Please design the sleeve that takes a handwheel's torque to the clutch of a valve drive. It stands still while the motor turns the shaft inside it.

Heights run upward from the lifted clutch's top face. On that face, a ring 62 to 72 mm across, stand two opposite dogs, 20 mm wide and 5.5 mm high. They need 10° of free turn each way, for a hammer blow. From full lift, where these heights start, the clutch may settle by up to 1.9 mm onto its latch. A spring and its seat, up to 60.5 mm across, turn inside the sleeve up to 28 mm. There a 45 × 58 × 7 bearing sits on the 45 mm shaft, which ends at 52 mm. The fixed cover, bored 72 mm from 26.5 to 50.5 mm, must keep the sleeve from lifting out. The handwheel hub rests at 55 mm; five M6 screws on a 60 mm circle reach 9 mm down from there.

Design torque is 200 N m. Oil is below, rain above. Quantity: 300 a year.

The dogs strike this part, so it is turned from tempered 42CrMo4. At 200 N m each dog presses with 200 / (2 × 0.032) = 3.1 kN. The latch holds the clutch a little below full lift, so the dogs may overlap by only 3.6 mm. That leaves 19 mm² each, or 165 MPa.

Two slots 20.3 mm wide are milled across the lower end, 10° to either side of one diameter. They give the free turn, and each flank meets its dog flat. They are 6 mm deep, so the clutch stops on its face and not on its dogs.

The bore is 62 mm round the spring and 58 mm for the bearing. A relief of 54 mm above keeps the sleeve off the turning inner ring. A collar of 79 mm lies 0.6 mm under the cover and holds the sleeve down. Above it, 71.92 mm runs in the cover's 72 mm bore.

One O-ring groove faces the cover and one the shaft. Each leaves 2 mm for a 2.5 mm cord. The upper wall is 13.4 mm thick, enough for M6 threads 11 mm deep.

CAD program (FreeCAD, mm):

```python
"""Hand sleeve, upright. Its lower end, the brief's zero height, is at z = 50."""

import FreeCAD as App
import Part
from FreeCAD import Vector
from math import cos, radians, sin

DOG_W = 20
DOG_PLAY = 0.3
CLUTCH_DOG_H = 5.5
LOST_MOTION = 10  # degrees each way: the handwheel starts free, then strikes the valve loose
TOP = 76
SHAFT_TOP = 102
END_FLOAT = 0.6
CLUTCH_D = 72
CLUTCH_Z = 17.5
CLUTCH_H = 20.5
CLUTCH_LIFT = 12
SPRING_D = 60
SPRING_L = 36
SPRING_SEAT_H = 4
PAPER_T = 0.5
SLEEVE_TOP = 105
HUB_CIRCLE = 60
SPOKES = 5
SPOKE_START = 9
SPRING_Z = CLUTCH_Z + CLUTCH_H
SLEEVE_Z, HIGH_BEARING_Z = SPRING_Z + CLUTCH_LIFT, SPRING_Z + SPRING_L + SPRING_SEAT_H
PITCH = {2.5: 0.45, 3: 0.5, 4: 0.7, 5: 0.8, 6: 1, 8: 1.25, 12: 1.75, 14: 1.5, 40: 1.5, 56: 1.5}


def polar(r, angle):
    return r * cos(radians(angle)), r * sin(radians(angle))


def circle_of(d, n, start=0):
    return [polar(d / 2, start + 360 * k / n) for k in range(n)]


def turned(outside, inside):
    """A solid about z. Both profiles rise, as (diameter, height)."""
    outline = outside + inside[::-1]
    points = [Vector(d / 2, 0, z) for d, z in outline]
    section = Part.Face(Part.makePolygon(points + points[:1]))
    return section.revolve(Vector(0, 0, 0), Vector(0, 0, 1), 360)


def plain(d, start, end):
    return [(d, start), (d, end)]


def ring(d, hole, h):
    return turned(plain(d, 0, h), plain(hole, 0, h))


def groove(face_d, root_d, z, width):
    return ring(max(face_d, root_d), min(face_d, root_d), width).translated(Vector(0, 0, z - width / 2))


def bore(d, depth):
    return Part.makeCylinder(d / 2, depth, Vector(0, 0, -depth))


def tapped(d, depth):
    return bore(d, depth).fuse(bore(d - PITCH[d], depth + 3 * PITCH[d]))


def dog_slot(z, h, angle=0):
    width = DOG_W + DOG_PLAY
    slot = Part.makeBox(120, width, h, Vector(-60, -width / 2, z))
    return slot.rotated(Vector(0, 0, 0), Vector(0, 0, 1), angle)


HAND_SLEEVE = ([(CLUTCH_D - 1, SLEEVE_Z), *plain(CLUTCH_D, SLEEVE_Z + 0.5, TOP - 4), *plain(CLUTCH_D + 7, TOP - 4, TOP + PAPER_T - END_FLOAT),
                *plain(CLUTCH_D - 0.08, TOP + PAPER_T - END_FLOAT, SLEEVE_TOP - 0.5), (CLUTCH_D - 1, SLEEVE_TOP)],
               [*plain(SPRING_D + 2, SLEEVE_Z, HIGH_BEARING_Z), *plain(58, HIGH_BEARING_Z, HIGH_BEARING_Z + 7), *plain(54, HIGH_BEARING_Z + 7, HIGH_BEARING_Z + 8),
                *plain(45.2, HIGH_BEARING_Z + 8, SLEEVE_TOP)])
SLEEVE_SEAL, SHAFT_SEAL = (CLUTCH_D, CLUTCH_D - 4, TOP + 8, 3.3), (45, 49, SHAFT_TOP - 8, 3.3)
HUB_SCREWS = circle_of(HUB_CIRCLE, SPOKES, SPOKE_START + 180 / SPOKES)

sleeve = turned(*HAND_SLEEVE)
for seal in SLEEVE_SEAL, SHAFT_SEAL:
    sleeve = sleeve.cut(groove(*seal))
for angle in -LOST_MOTION, LOST_MOTION:
    sleeve = sleeve.cut(dog_slot(SLEEVE_Z, CLUTCH_DOG_H + 0.5, angle))
for x, y in HUB_SCREWS:
    sleeve = sleeve.cut(tapped(6, 11).translated(Vector(x, y, SLEEVE_TOP)))

result = sleeve.removeSplitter()
Part.show(result)
```
